Six of these brackets hold the thin plastic shell of a round indoor robot to its base plate, so thirty are needed a year. Measure inward from the shell's inner face and down from the plate's top. The plate is 4 mm thick, and its rim has a notch for each bracket, 20.4 mm wide and reaching 8.6 mm in. An M5 thread in the plate, screwed from above, lies 17.1 mm in; a wheel opening starts at 28 mm. The shell is held by an M4 screw from outside, 47 mm down, with a rubber washer 2 mm thick and 16 mm across between shell and bracket. At two of the six places there is only the washer, and the shell leans on it. Knees and chairs push inward there with 50 N.

The shell's screw lies below the plate and the plate's thread is reached from above, so an L does it: a foot on the plate and a leg hanging through the notch. It is cut by laser from 3 mm aluminium 5052-H32 and bent once.

The leg's outer face stands 2.1 mm from the shell, room for the washer. At 20 mm wide it has 0.2 mm each side in the notch, which keys it against turning on its one screw. The notch reaches 3.5 mm behind the leg, so the 3 mm inside radius of the bend goes in and the foot lies flat.

A 50 N push at 48 mm bends the leg with 50 x 48 / (20 x 3² / 6) = 80 MPa, against a yield of about 190.

The leg has a 5.4 mm hole for an M4 press nut, since nobody can hold a loose nut behind the shell. All six are alike; two leave that hole empty. The foot is 25 mm long and stops short of the wheel opening.

The model, in CadQuery:

```python
"""Angle. Origin on the leg's outer face, level with the foot's upper side: 2.1 mm in from the shell and 3 mm above the plate's top. x points inward, z down."""

import cadquery as cq

CLEAR = {2.5: 2.8, 3: 3.4, 4: 4.5, 5: 5.5, 6: 6.6}
CLINCH = {4: (5.4, 7.9, 2), 5: (6.4, 8.7, 2), 6: (8.7, 11, 4)}  # self-clinching nut: shank, body, height
SHEET_T = 3  # all bent brackets, inside radius the same
BASE_Z, BASE_T = 125, 4
DECK_Z = BASE_Z + BASE_T
SKIRT_SCREW_Z = 82
ANGLE_W, ANGLE_FOOT, ANGLE_FOOT_HOLE = 20, 25, 15
ANGLE_Z = DECK_Z + SHEET_T
ANGLE_LEG_HOLE = ANGLE_Z - SKIRT_SCREW_Z
ANGLE_LEG = ANGLE_LEG_HOLE + ANGLE_W / 2


angle = (
    cq.Workplane("XZ")
    .moveTo(0, ANGLE_LEG)
    .lineTo(0, 2 * SHEET_T)
    .tangentArcPoint((2 * SHEET_T, 0), relative=False)
    .lineTo(ANGLE_FOOT, 0)
    .lineTo(ANGLE_FOOT, SHEET_T)
    .lineTo(2 * SHEET_T, SHEET_T)
    .tangentArcPoint((SHEET_T, 2 * SHEET_T), relative=False)
    .lineTo(SHEET_T, ANGLE_LEG)
    .close()
    .extrude(ANGLE_W / 2, both=True)
    .edges("(|X and >Z) or (|Z and >X)")
    .fillet(2)
    .copyWorkplane(cq.Workplane("XY", origin=(ANGLE_FOOT_HOLE, 0, SHEET_T)))
    .hole(CLEAR[5], SHEET_T)
    .copyWorkplane(cq.Workplane("YZ", origin=(SHEET_T, 0, ANGLE_LEG_HOLE)))
    .hole(CLINCH[4][0], SHEET_T)
)

result = angle
```
